Each free-swinging wing rib of a small aircraft hangs on a rod by this part. Measured from the rod's axis, in mm:

- The rod is 2.97 in diameter and carries one 3 × 7 × 3 bearing.
- A 4.5 mm shoulder touches the bearing's inner ring on each side. The shoulders end in 7 mm flanges whose inner faces are 9.4 apart, with the bearing midway.
- The rib's stub, a 3 mm tube, points straight out from the axis; its inner end is at 5.5.
- A slotted guide starts 16 out along the stub. It takes the rib's fore-and-aft load and stops the swing at 30° down and 35° up.
- The rib puts up to 3 N across the rod.
- It must swing freely, because only the wing's skin moves it.
- 24 are needed a year.

Free swing under a few newtons calls for a rolling bearing and nothing else touching. The part is therefore a ring round the bearing with a short neck for the stub, powder printed in PA12 with the seat reamed to 6.93 mm for a light press.

The ring is 12 mm across and 8 mm wide, which leaves 0.7 mm to each flange. The seat is bored 5.5 mm deep from one face, so a bearing pushed to its floor ends up exactly in the middle. Past the floor the bore narrows to 5.73 mm: it holds the outer ring and clears the 4.5 mm shoulder.

The neck ends 13 mm out, 3 mm short of the guide. Its 3.3 mm socket is 7.5 mm deep and stops 2 mm from the bearing's seat, so glue can't run through into the bearing. A 0.6 mm lead-in helps the stub in.

The model, in FreeCAD:

```python
"""Rib eye."""

import FreeCAD as App
import Part
from FreeCAD import Vector

STUB = 3
SOCKET = 0.3
BEARING_D = 7
BEARING_W = 3
SEAT_PRESS = 0.07
LEAD_IN = 0.3
WIDE_LEAD_IN = 0.6
EYE_D, EYE_W, EYE_NECK, EYE_NECK_TO = 12, 8, 6, 13
STUB_SPAN = (5.5, 48)
SEAT_D = BEARING_D - SEAT_PRESS


def socket(mouth, z_dir, length, width, lead=LEAD_IN):
    """A round socket with its lead-in, to cut; it runs from the mouth along z_dir."""
    bore = Part.makeCylinder(width / 2, length, mouth, z_dir)
    return bore.fuse(Part.makeCone(width / 2 + lead, width / 2, lead, mouth, z_dir))


eye = Part.makeCylinder(EYE_D / 2, EYE_W, Vector(0, 0, -EYE_W / 2))
neck = Part.makeBox(EYE_NECK_TO, EYE_NECK, EYE_W, Vector(0, -EYE_NECK / 2, -EYE_W / 2))
body = eye.fuse(neck).removeSplitter()

seat_depth = (EYE_W + BEARING_W) / 2
hole = Part.makeCylinder(SEAT_D / 2 - 0.6, EYE_W + 1, Vector(0, 0, -EYE_W / 2 - 1))
seat = Part.makeCylinder(SEAT_D / 2, seat_depth, Vector(0, 0, EYE_W / 2 - seat_depth))
seat_lead = Part.makeCone(SEAT_D / 2, SEAT_D / 2 + LEAD_IN, LEAD_IN, Vector(0, 0, EYE_W / 2 - LEAD_IN))
stub_socket = socket(Vector(EYE_NECK_TO, 0, 0), Vector(-1, 0, 0), EYE_NECK_TO - STUB_SPAN[0], STUB + SOCKET, WIDE_LEAD_IN)

for tool in (hole, seat, seat_lead, stub_socket):
    body = body.cut(tool)

result = body.removeSplitter()
Part.show(result)
```
